Rotor shaft of a 1 kW servo motor. Datum: the motor's mounting face, z to the rear.
- Customer's end: 19 h6 to z = -35, keyway for a 6 x 6 key, M6 centre thread.
- Lip seal for a 20 mm shaft, z = -2.7 to 2.3.
- Bearing 6204 (20 mm bore), z = 4 to 18, takes axial load both ways. Bearing 6002 (15 mm bore), z = 80 to 89, slides in its housing.
- Rotor core: 22 mm bore, z = 28.5 to 73.5, with a 1.5 mm disc at each end, all pressed on from the rear.
- Rear end at z = 95: an M5 stud, 7 mm long, carries a sensor magnet.
- 7.96 N m peak, 3000 rpm; 340 N radial at z = -17.5; 147 N axial.
- 30,000 a year.

The front bearing, its snap ring and the seal go on from the front and the rest from the rear, so the diameters fall both ways from one collar: 26 mm, between z = 18 and 27. It stops the front bearing on one side and the rotor's disc on the other.

C45 is ample. At the front bearing 340 N x 28.5 mm gives 12 MPa in bending, and 7.96 N m gives 11 MPa of shear in the 15.5 mm round that the keyway leaves. The shaft is turned from bar. The drive end and both bearing seats are then ground; the seal runs on the same ground step as the front bearing.

A groove 1.3 mm wide at z = 2.7 to 4 takes a snap ring, which holds the bearing against the collar. The core's seat is 22.08 mm over a straight knurl, so it bites into the 22 mm bore and carries torque without a key. The keyway is 3.5 mm deep and ends at z = -8.5, clear of the seal. The rear thread is 9 mm deep.

The model, in build123d:

```python
"""Shaft."""

import math
from build123d import *

PITCH = {2.5: 0.45, 3: 0.5, 4: 0.7, 5: 0.8, 6: 1.0, 10: 1.0}
LEAD_IN = 0.4
FRONT_BEARING, FRONT_BEARING_AT = (20, 47, 14, 28.6), 4  # 6204: bore, outside, width, inner ring
REAR_BEARING, REAR_BEARING_AT = (15, 32, 9, 20.4), 80  # 6002
STACK_AT = 28.5
STACK_L = 45
CORE_BORE = 22
DISC_T = 1.5
SHAFT_D, SHAFT_OUT = 19, 35  # 19 h6
KEY_W, KEY_DEPTH, KEY_L = 6, 3.5, 26.5  # DIN 6885 keyway for a 6 x 6 key
END_THREAD, END_THREAD_L = 6, 20
JOURNAL_AT, JOURNAL_GRIP, CORE_GRIP = -3.2, 0.01, 0.08  # bearing seats k5
COLLAR_D, NECK_D, TAIL_D, SHAFT_END = 26, 19, 12, 95
GROUND_STEPS = (0, 1, 5)
SNAP_GROOVE_D = 19
SNAP_GROOVE_W = 1.3
HUB_THREAD = 5
HUB_TAP_L = 9


def slope(angle):
    return math.tan(math.radians(angle))


def rounded(corners, plane=Plane.XY):
    """A polygon whose corners are (x, y) or (x, y, radius)."""
    with BuildSketch(plane) as sketch:
        Polygon(*[c[:2] for c in corners], align=None)
        for radius in sorted({c[2] for c in corners if any(c[2:])}):
            fillet([v for v in sketch.vertices() if any(c[2:] == (radius,) and math.dist(c[:2], (v.X, v.Y)) < 1e-4 for c in corners)], radius)
    return sketch.sketch


def profile(points):
    """Half a section about z, as (radius, z)."""
    return rounded(points, Plane.XZ)


def ring(inner, outer, z0, z1):
    return profile([(inner / 2, z0), (outer / 2, z0), (outer / 2, z1), (inner / 2, z1)])


def drill_depth(size, depth):
    return depth + 1.5 * PITCH[size] + 0.1


def tapped(size, depth, point=118):
    """A blind tapped hole from z = 0 downward, with its drilled end."""
    core, floor = (size - PITCH[size]) / 2, -drill_depth(size, depth)
    with BuildPart() as hole:
        revolve(profile([(0, 0), (size / 2, 0), (size / 2, -depth), (core, -depth), (core, floor), (0, floor - core / slope(point / 2))]), Axis.Z)
    return hole.part


def shaft_steps():
    """Diameter, start and end of each step, from the drive end."""
    collar, core, neck = FRONT_BEARING_AT + FRONT_BEARING[2], STACK_AT - DISC_T, STACK_AT + STACK_L + DISC_T + 1
    tail = REAR_BEARING_AT + REAR_BEARING[2] + LEAD_IN
    return [(SHAFT_D, -SHAFT_OUT, JOURNAL_AT - 1), (FRONT_BEARING[0] + JOURNAL_GRIP, JOURNAL_AT, collar), (COLLAR_D, collar, core), (CORE_BORE + CORE_GRIP, core, neck),
            (NECK_D, neck, REAR_BEARING_AT), (REAR_BEARING[0] + JOURNAL_GRIP, REAR_BEARING_AT, tail), (TAIL_D, tail, SHAFT_END)]


def shaft_outline(stock=0):
    """The shaft's outside as (radius, z); stock stays on the seats that are ground."""
    points = []
    for k, (diameter, start, end) in enumerate(shaft_steps()):
        r = diameter / 2 + stock * (k in GROUND_STEPS)
        points += [(r - LEAD_IN, start), (r, start + LEAD_IN)] if k in (0, 2) else [(r, start)]
        points += [(r, end - LEAD_IN), (r - LEAD_IN, end)] if k >= 2 else [(r, end)]
    return points


with BuildPart() as shaft:
    revolve(profile([(0, -SHAFT_OUT), *shaft_outline(), (0, SHAFT_END)]), Axis.Z)
    revolve(ring(SNAP_GROOVE_D, COLLAR_D, FRONT_BEARING_AT - SNAP_GROOVE_W, FRONT_BEARING_AT), Axis.Z, mode=Mode.SUBTRACT)
    with BuildSketch(Plane.XZ.offset(KEY_DEPTH - SHAFT_D / 2)):
        with Locations((0, -SHAFT_OUT)):
            SlotOverall(2 * KEY_L, KEY_W, rotation=90)
    extrude(amount=-KEY_W, mode=Mode.SUBTRACT)
    with Locations(Location((0, 0, -SHAFT_OUT), (180, 0, 0))):
        add(tapped(END_THREAD, END_THREAD_L), mode=Mode.SUBTRACT)
    with Locations((0, 0, SHAFT_END)):
        add(tapped(HUB_THREAD, HUB_TAP_L), mode=Mode.SUBTRACT)

result = shaft.part
```
